This part supports the tailstock barrel of a dividing head and stands on a flat bed with a 14 mm T-slot. With the bed's surface as datum, the barrel's axis is 150 mm up and parallel to the slot. The barrel is 31.99 mm in diameter over a length of 127 mm, with a 42 mm shoulder in front that passes the thrust to the body, and two M5 set screws from one side must hold it.

Two M12 T-bolts clamp the body, and two 14 mm tenons guide it, each fixed by an M5 screw. It must be possible to shift the body 0.25 mm sideways either way on those tenons with M4 screws. Each side is closed by a 4 mm plate on four M4 screws, 38 mm either side of the middle, at heights of 52 and 122 mm. Thrust is 500 N along the axis, and the work weighs up to 400 N. Make 200 a year, for an oily workshop.

Stiffness at 150 mm above the bed matters more than strength, and the shape is a block with a hollow middle. Grey iron, sand cast, gives that cheaply at 200 a year; it is then aged, milled and bored, and its sole is scraped to height.

The body is 72 mm wide and 94 mm long, with a 36 mm toe at each end for a bolt. The thrust's 75 N m then lifts the front bolt with only about 500 N, over a 149 mm base. Recesses 6 mm deep above the toes give more room round the nuts.

A window of about 58 x 68 mm at its mouths runs right through, with 2 degrees of draft, to save iron; the plates cover it. The 32 mm bore is open along the top by 17 mm but still wraps well past the barrel's middle, so the side screws seat it. The sole's groove is 14.5 mm wide, which gives the 0.25 mm of shift, and opposed M4 threads at each tenon set it.

The part in build123d (millimetres):

```python
"""Tail body."""

from build123d import *

CUT = Mode.SUBTRACT
ON = (Align.CENTER, Align.CENTER, Align.MIN)
PITCH = {3: 0.5, 4: 0.7, 5: 0.8, 6: 1, 8: 1.25, 10: 1.5, 12: 1.75, 16: 2}
CENTRE_H = 150
SLOT_W = 14
TENON_SEAT = 7
BOLT_HOLE = 13.5
TAIL_W = 72
TAIL_L = 94
TAIL_H = 155
LAND_W, LAND_H, LAND_GAP, LAND_NOTCH = 50, 165, 17, (8, 48)
TOE_W, TOE_L, TOE_H, TOE_BOLT, RECESS = 64, 36, 20, 19, (6, 22)
WINDOW, WINDOW_Z, TAIL_SETS, TAIL_TENONS = (60, 70), 85, (-25, 25), (-42, 42)
SET_OVER, SET_OVER_Z = 0.25, 4  # opposed screws shift the body on its tenons until the centres are in line
SIDE_SCREWS = [(y, z) for y in (-38, 38) for z in (52, 122)]
BARREL_D = 32


def half_section(*corners):
    """The half section of a turned piece: (diameter, z) or (diameter, z, chamfer) at each corner."""
    at = [Vector(c[0] / 2, 0, c[1]) for c in corners]
    points = []
    for k, c in enumerate(corners):
        sides = (at[k - 1], at[(k + 1) % len(at)])
        points += [at[k] + (s - at[k]).normalized() * c[2] for s in sides] if len(c) > 2 else [at[k]]
    return Face(Wire.make_polygon(points))


class Turned(BasePartObject):
    """A half section revolved about z."""

    def __init__(self, *corners, mode=Mode.ADD):
        super().__init__(Solid.revolve(half_section(*corners), 360, Axis.Z), mode=mode)


class Tapped(Turned):
    """A blind thread below z = 0, with its core hole two and a half pitches deeper."""

    def __init__(self, d, depth, pitch=None):
        pitch = pitch or PITCH[d]
        core, floor = d - pitch, -depth - 2.5 * pitch
        super().__init__((0, 0), (d, 0), (d, -depth), (core, -depth), (core, floor), (0, floor), mode=CUT)


class Block(BasePartObject):
    """A box between two values of x, y and z."""

    def __init__(self, x, y, z, mode=Mode.ADD):
        size, corner = [abs(b - a) for a, b in (x, y, z)], [min(pair) for pair in (x, y, z)]
        super().__init__(Solid.make_box(*size, Plane(corner)), mode=mode)


def facing(at, way, x_dir=None):
    """A place whose z points that way."""
    return Location(Plane(origin=at, x_dir=x_dir, z_dir=way))


def tail_side():
    """The body's outline from the side, with a toe and a recess for the nut at each end."""
    end, (deep, high) = TAIL_L / 2, RECESS
    half = [(end + TOE_L, 0), (end + TOE_L, TOE_H), (end - deep, TOE_H), (end - deep, TOE_H + high), (end, TOE_H + high), (end, LAND_H)]
    with BuildSketch(Plane.YZ) as s:
        Polygon(*half, *[(-y, z) for y, z in half[::-1]], align=None)
    return s.sketch


def tail_window():
    with BuildPart() as p:
        with BuildSketch(Plane.YZ), Locations((0, WINDOW_Z)):
            RectangleRounded(WINDOW[0] - 4, WINDOW[1] - 4, 10)
        extrude(amount=TAIL_W, taper=-2)
        mirror(about=Plane.YZ)
    return p.part


def land_notch():
    with BuildSketch(Plane.XY.offset(TAIL_H)) as s, Locations((-LAND_W / 2, 0)):
        RectangleRounded(2 * LAND_NOTCH[0], LAND_NOTCH[1], 4.5)
    return s.sketch


TAIL_BOLTS = (-TAIL_L / 2 - TOE_BOLT, TAIL_L / 2 + TOE_BOLT)

with BuildPart() as p:
    extrude(tail_side(), TAIL_W / 2, both=True)
    add(tail_window(), mode=CUT)
    for side in (-1, 1):
        Block((side * LAND_W / 2, side * TAIL_W), (-TAIL_L, TAIL_L), (TAIL_H, LAND_H), mode=CUT)
        for end in (-1, 1):
            Block((side * TOE_W / 2, side * TAIL_W), (end * TAIL_L / 2, end * TAIL_L), (0, TOE_H), mode=CUT)
        with Locations(*[facing((side * TAIL_W / 2, y, z), (side, 0, 0)) for y, z in SIDE_SCREWS]):
            Tapped(4, 10)
    Block((-LAND_GAP / 2, LAND_GAP / 2), (-TAIL_L, TAIL_L), (CENTRE_H, LAND_H), mode=CUT)
    extrude(land_notch(), LAND_H - TAIL_H, mode=CUT)
    with Locations(facing((0, 0, CENTRE_H), (0, 1, 0))):
        Hole(BARREL_D / 2)
    with Locations(*[facing((TAIL_W / 2, y, CENTRE_H), (1, 0, 0)) for y in TAIL_SETS]):
        Hole(2.5, TAIL_W / 2)
    Box(SLOT_W + 2 * SET_OVER, 2 * TAIL_L, 2 * TENON_SEAT, mode=CUT)
    with Locations(*[facing((0, y, SET_OVER_Z), (1, 0, 0)) for y in TAIL_TENONS]):
        Hole(2)
    with Locations(*[(0, y) for y in TAIL_BOLTS]):
        Cylinder(BOLT_HOLE / 2, TOE_H + 1, align=ON, mode=CUT)
    with Locations(*[facing((0, y, TENON_SEAT), (0, 0, -1)) for y in TAIL_TENONS]):
        Tapped(5, 10)

result = p.part
```
